Make the lid of a gearbox in a toy astronaut's head, 60,000 a year, through which a child sees the gears. Rearward, up and outward in mm from the head's centre at the seam, 1.5 mm steel pins end at 15.7 at (8.43, 0), (0, 12.1) and (−0.39, −9.21), the last under 4 N, and their 20, 26 and 20 mm gears end at 13.55, 13 and 8.9, the first and third in hubs of at most 6 mm, as their wheels end at 4.1 and 0.6; a fourth pin and its 21 mm gear end at 11.1 at (−5.71, 1.26). A 10 mm motor, 8 over flats, seats 20.4 rearward on the centre line, a 12 x 2.2 mm neck leaves the top 4 rearward, with flanges that grip the top from 26.2 to 29.6 up, waist supports and a driven wheel come in below, and 2.5 mm pegs enter at (±7, −13.9, 9.6), (−4.9, −8.2, 17), (−8.5, 4.3, 17), (−17.6, −7, 7.3) and (22.2, −1.2, 9). The other half has 1.8 mm sockets in the seam at (−17.2, 8), (13.3, 22) and (17.6, −10.8).

Clear ABS lets the gears be seen, and injection moulding forms the pin seats and all openings in one shot. The wall is 1.1 mm.

Three pin tips must be found blind as the lid closes, so each socket has a 0.5 mm funnel. The pins pass the wall, whose outer face is at 14.7, so small caps outside cover their tips.

The lid also keeps the gears in place. The plain wall at 13.6 stops the first gear. A boss down to 13.1 leaves the second 0.1 mm of float. The other two end deeper, where a neighbour's wheel leaves no room for a boss round the pin, so a 2.4 mm post beside each pin reaches down to 11.2 and 9.0.

Three ears carry the 1.8 mm seam pegs outside the gears' room. The motor's seat has its flats, which stop the can from turning.

The model, in CadQuery:

```python
"""Left gearbox. The lid: funnels take the tips of three pins, and its wall, a boss and two posts keep the gears on them."""

import math
import cadquery as cq

DRAFT = 1
FINE_DRAFT = 0.6  # posts, ribs and bores
WALL = 1.1
PEG, PEG_L, POST = 2.5, 3.2, 4.4  # socket, peg and the boss round them
SEAM_PEG, SEAM_POST = 1.8, 3.6  # those that join two half shells
CRUSH = 0.2  # a push fit is so tight over its knurl or ribs, whose crests yield and leave about 15 MPa in the boss
FLUTE = 0.25
SLIP = 0.04
LEAD_IN, FUNNEL = 0.3, 0.5  # of a socket; of one that is entered blind
PLAY = 0.2  # running fits
AXLE_Z = 41
WHEELBASE = 50
HEAD_Z = 90
UPPER_LOBE = 15  # centre of the head's upper lobe over the lower one
TILT_AT = (4, 33)  # panel pivot from the head's centre
MODULE = 0.5
MOTOR_TEETH = 8
CROWN_PINION = 9
GREEN_TEETH, GREEN_PINION = 50, 9
RED_TEETH, RED_PINION = 40, 9
OUTPUT_TEETH = 38
WAIST_TEETH = 50
WHEEL_TEETH = 40
HULL_TEETH = 28
IDLER_ANGLE = 26.4  # over the crank line; puts both crank gears in step
PIN_D = 1.5
PIN_TIP = 15.7  # where it ends in the left half
PIN_BOSS_X = 13.6  # the face that the crown gear runs against on the left
FLOAT = 0.1  # at each end of a head gear
GEAR_FACE = 1.6
GREEN_X, RED_X = 11.6, 9.5  # inner faces of the wheels
GREEN_FACE = 1.4  # leaves room for the stub of its gate under the left half's wall
CROWN_X = (2.9, 4.1)
CROWN_ROOM = 21.4  # what the stub of the gate on the crown gear's rim sweeps, with room to spare
OUTPUT_X = (-2.4, 0.6)
PINION_OVER = 0.4
MOTOR_D, MOTOR_FLATS, MOTOR_L = 10, 8, 15
MOTOR_Y = 20.4
PINION_L = 3
SUPPORT_X = (4.4, 9.6)
NECK_POST = (7, -13.9)  # in the head, carries the waist support
GEARBOX_R, GEARBOX_X, GEARBOX_EDGE = (18.3, 13.7), 14.7, 1.8
GREEN_AT = (0, 12.1)
RED_FROM_CROWN = 14.2  # the red wheel clears the crown gear's hub
EARS, EAR_X = [(-17.2, 8), (13.3, 22), (17.6, -10.8)], 4.5  # carry the seam's pegs outside the gears' room
PIN_BOSS, THRUST_POST = 3.7, 2.4  # round the green gear's pin; beside the pin, where a neighbour's wheel leaves no room for a boss
WAIST_SLOT = (-10.8, -26, 12.3, -10)
MOTOR_PAD, MOTOR_PAD_X = (12, -9, 22.4, 9), 12.1
NECK_SEAT, NECK_SEAT_W = (26.2, 29.6), 6.6  # from and to what height; front to rear
SIDE_PEG = (7, 6.5)  # toward the shoulder, and each side of that line
HELMET_PEG, HELMET_SEAT = (7.3, -7), 17.6
HEAD_SIDE_X = (18.1, 16.1)
SHOULDER_AT = (-13, -3.8)
TANK_AT = (10.4, -1.2)
PACK_PEG_X = 9
NECK_WEB = (12, 2.2)
NECK_FOOT = 1.2


def polar(r, angle, about=(0, 0)):
    return (about[0] + r * math.cos(math.radians(angle)), about[1] + r * math.sin(math.radians(angle)))


def bearing(a, b):
    return math.degrees(math.atan2(b[1] - a[1], b[0] - a[0]))


def meet(a, ra, b, rb, side):
    """The point ra from a and rb from b, left (1) or right (-1) of the line from a to b."""
    d = math.dist(a, b)
    return polar(ra, bearing(a, b) + side * math.degrees(math.acos((ra**2 + d**2 - rb**2) / (2 * ra * d))), a)


def slope(length, angle=DRAFT):
    return length * math.tan(math.radians(angle))


def centres(a, b):
    return MODULE * (a + b) / 2


def both(place):
    return [(-place[0], place[1]), place]


AXLES = both((WHEELBASE / 2, 0))
IDLERS = both(polar(centres(HULL_TEETH, HULL_TEETH), 180 - IDLER_ANGLE, AXLES[1]))
WAIST_V = meet(IDLERS[0], centres(WHEEL_TEETH, HULL_TEETH), IDLERS[1], centres(WHEEL_TEETH, HULL_TEETH), 1)[1]
WAIST_AT = (0, AXLE_Z + WAIST_V - HEAD_Z)
CROWN_AT = (GREEN_AT[0] + math.sqrt(centres(CROWN_PINION, GREEN_TEETH) ** 2 - GREEN_AT[1] ** 2), 0)
RED_AT = meet(GREEN_AT, centres(GREEN_PINION, RED_TEETH), CROWN_AT, RED_FROM_CROWN, -1)
OUTPUT_AT = meet(RED_AT, centres(RED_PINION, OUTPUT_TEETH), WAIST_AT, centres(OUTPUT_TEETH, WAIST_TEETH), 1)
GREEN_SPAN = (CROWN_X[0], GREEN_X + GREEN_FACE)
RED_SPAN = (OUTPUT_X[0] - PINION_OVER, RED_X + GEAR_FACE)
OUTPUT_SPAN = (OUTPUT_X[0] - PINION_OVER, RED_X - 3 * PLAY)
SHOULDER_TURN = bearing((0, 0), SHOULDER_AT)
WINDOW_PEGS = [(SIDE_PEG[0], way * SIDE_PEG[1]) for way in (1, -1)]  # with the line from the head's centre to the shoulder along +x
SIDE_PEGS = [polar(math.hypot(*at), SHOULDER_TURN + bearing((0, 0), at)) for at in WINDOW_PEGS]
PACK_Y = MOTOR_PAD[2]


def oblong(u0, v0, u1, v1, radius=0.0, inset=0.0):
    """A rectangle with rounded corners, moved inward by inset."""
    r = max(radius - inset, 0) if radius else 0
    core = (
        cq.Workplane("XY")
        .moveTo((u0 + u1) / 2, (v0 + v1) / 2)
        .rect(u1 - u0 - 2 * (inset + r), v1 - v0 - 2 * (inset + r))
    )
    return core.offset2D(r) if r else core


def belt(a, ra, b, rb):
    """Two circles and their common tangents."""
    along, spread = bearing(a, b), math.degrees(math.acos((ra - rb) / math.dist(a, b)))
    return (
        cq.Workplane("XY")
        .moveTo(*polar(ra, along + spread, a))
        .threePointArc(polar(ra, along + 180, a), polar(ra, along - spread, a))
        .lineTo(*polar(rb, along - spread, b))
        .threePointArc(polar(rb, along, b), polar(rb, along + spread, b))
        .close()
    )


def disc(diameter, at=(0, 0)):
    return cq.Workplane("XY").moveTo(*at).circle(diameter / 2)


def drawn(sketch, start, end, taper=DRAFT, edge=0.0):
    """The sketch extruded from one height to another, narrowing by the draft, its far edge rounded."""
    body = sketch.extrude(abs(end - start), taper=taper)
    if edge:
        body = body.faces(">Z").edges().fillet(edge)
    if end < start:
        body = body.mirror("XY")
    return body.translate((0, 0, start))


def turned(profile):
    """A body of revolution about z through points (radius, z)."""
    return cq.Workplane("XZ").polyline(profile).close().revolve(360, (0, 0, 0), (0, 1, 0))


def peg(diameter=PEG, length=PEG_L, crests=6, crush=CRUSH):
    """A straight-knurled peg with a lead-in that points down from z = 0."""
    radii = ((diameter + crush) / 2, diameter / 2 - FLUTE)
    knurl = [polar(radii[k % 2], k * 180 / crests) for k in range(2 * crests)]
    tip = turned([(0, -length), (radii[1] - 0.05, -length), (radii[1] + 0.95, 1 - length), (radii[1] + 0.95, 0), (0, 0)])
    return cq.Workplane("XY").polyline(knurl).close().extrude(-length).intersect(tip)


def socket(diameter=PEG, depth=PEG_L + 0.3, lead_in=LEAD_IN):
    """A hole with a lead-in, from z = 0 down."""
    r = diameter / 2
    return turned([(0, -depth), (r, -depth), (r, -lead_in), (r + lead_in, 0), (r + lead_in, LEAD_IN), (0, LEAD_IN)])


def lobes(radii, inset=0.0):
    return belt((0, 0), radii[0] - inset, (0, UPPER_LOBE), radii[1] - inset)


def gearbox_body(inset=0.0):
    """The left half of the gearbox; with an inset, the room inside it."""
    body = drawn(lobes(GEARBOX_R, inset), 0, GEARBOX_X - inset, FINE_DRAFT, GEARBOX_EDGE - inset)
    return body.union(drawn(oblong(*MOTOR_PAD, 2, inset), 0, MOTOR_PAD_X - inset))


def gearbox_openings():
    """The slot underneath for output gear and waist supports, the neck's slot and the motor's seat."""
    u, (width, web) = TILT_AT[0], NECK_WEB
    waist = drawn(oblong(*WAIST_SLOT), 0, SUPPORT_X[1] + PLAY)
    neck = drawn(oblong(u - web / 2, NECK_SEAT[0] - 1, u + web / 2, TILT_AT[1], inset=-0.08), 0, width / 2 + 0.05, FINE_DRAFT)
    foot = drawn(
        oblong(u - web / 2 - NECK_FOOT, NECK_SEAT[0] - WALL, u + web / 2 + NECK_FOOT, NECK_SEAT[0], inset=-0.08),
        0,
        width / 2 + PLAY,
        FINE_DRAFT,
    )
    flats = cq.Workplane("YZ", origin=(MOTOR_Y, 0, 0)).rect(2 * MOTOR_D, MOTOR_FLATS + 0.1).extrude(MOTOR_L / 2)
    motor = cq.Workplane("YZ", origin=(MOTOR_Y, 0, 0)).circle(MOTOR_D / 2 + 0.05).extrude(MOTOR_L / 2).intersect(flats)
    pinion = cq.Workplane("YZ", origin=(MOTOR_Y, 0, 0)).circle(MODULE * (MOTOR_TEETH / 2 + 2)).extrude(-PINION_L)
    return waist.union(neck).union(foot).union(motor).union(pinion)


def gearbox_room():
    """The inside of the gearbox, less the neck's seat and the motor's wall."""
    u = TILT_AT[0]
    motor_wall = (
        cq.Workplane("XZ")
        .polyline([(MOTOR_Y - 1, 0), (MOTOR_PAD[2], 0), (MOTOR_PAD[2], GEARBOX_X), (MOTOR_Y - 1 - slope(GEARBOX_X), GEARBOX_X)])
        .close()
        .extrude(MOTOR_PAD[3], both=True)
    )
    neck_seat = drawn(
        oblong(u - NECK_SEAT_W, NECK_SEAT[0], u + NECK_SEAT_W, TILT_AT[1], inset=-slope(GEARBOX_X)), GEARBOX_X, 0
    )
    return gearbox_body(WALL).cut(motor_wall).cut(neck_seat)


def gearbox_half():
    u, side_seat = TILT_AT[0], HEAD_SIDE_X[0] - WALL
    box = gearbox_body().union(
        drawn(oblong(u - NECK_SEAT_W / 2, NECK_SEAT[0], u + NECK_SEAT_W / 2, NECK_SEAT[1], 0.6), 0, NECK_WEB[0] / 2 + 2)
    )
    for at in EARS:
        box = box.union(drawn(belt(at, SEAM_POST / 2 + 0.1, (at[0] * 0.8, at[1] * 0.8), SEAM_POST / 2 + 0.1), 0, EAR_X))
    for at in SIDE_PEGS:
        box = box.union(drawn(disc(POST + 0.2, at), GEARBOX_X, side_seat))
    box = box.cut(gearbox_room()).cut(gearbox_openings())
    for at in both(NECK_POST):
        box = box.union(drawn(disc(POST + 0.2, at), PIN_BOSS_X, SUPPORT_X[1]))
    for at in both(NECK_POST):
        box = box.cut(socket().rotate((0, 0, 0), (1, 0, 0), 180).translate((*at, SUPPORT_X[1])))
    for at in SIDE_PEGS:
        box = box.cut(socket().translate((*at, side_seat)))
    helmet = socket().rotate((0, 0, 0), (0, 1, 0), -90).translate((-HELMET_SEAT, HELMET_PEG[1], HELMET_PEG[0]))
    pack = socket().rotate((0, 0, 0), (0, 1, 0), 90).translate((PACK_Y - slope(PACK_PEG_X), TANK_AT[1], PACK_PEG_X))
    return box.cut(helmet).cut(pack)


boss = GREEN_SPAN[1] + FLOAT
tips = ((CROWN_AT, PIN_BOSS_X), (GREEN_AT, boss), (OUTPUT_AT, PIN_BOSS_X))
box = gearbox_half()
box = box.cut(drawn(disc(CROWN_ROOM, CROWN_AT), 0, CROWN_X[1] + 1))
box = box.union(drawn(disc(PIN_BOSS, GREEN_AT), PIN_BOSS_X, boss))
for at, mouth in tips:
    box = box.union(drawn(disc(PIN_BOSS + 0.5, at), GEARBOX_X, PIN_TIP + PLAY + 0.9, 10))
    funnel = socket(PIN_D + SLIP, PIN_TIP + PLAY - mouth, FUNNEL)
    box = box.cut(funnel.rotate((0, 0, 0), (1, 0, 0), 180).translate((*at, mouth)))
for at, neighbour, (_, end) in ((RED_AT, GREEN_AT, RED_SPAN), (OUTPUT_AT, RED_AT, OUTPUT_SPAN)):
    box = box.union(drawn(disc(THRUST_POST, polar(THRUST_POST + PLAY, bearing(neighbour, at), at)), PIN_BOSS_X, end + FLOAT))
for at in EARS:
    box = box.union(peg(SEAM_PEG).translate((*at, 0)))

result = box
```
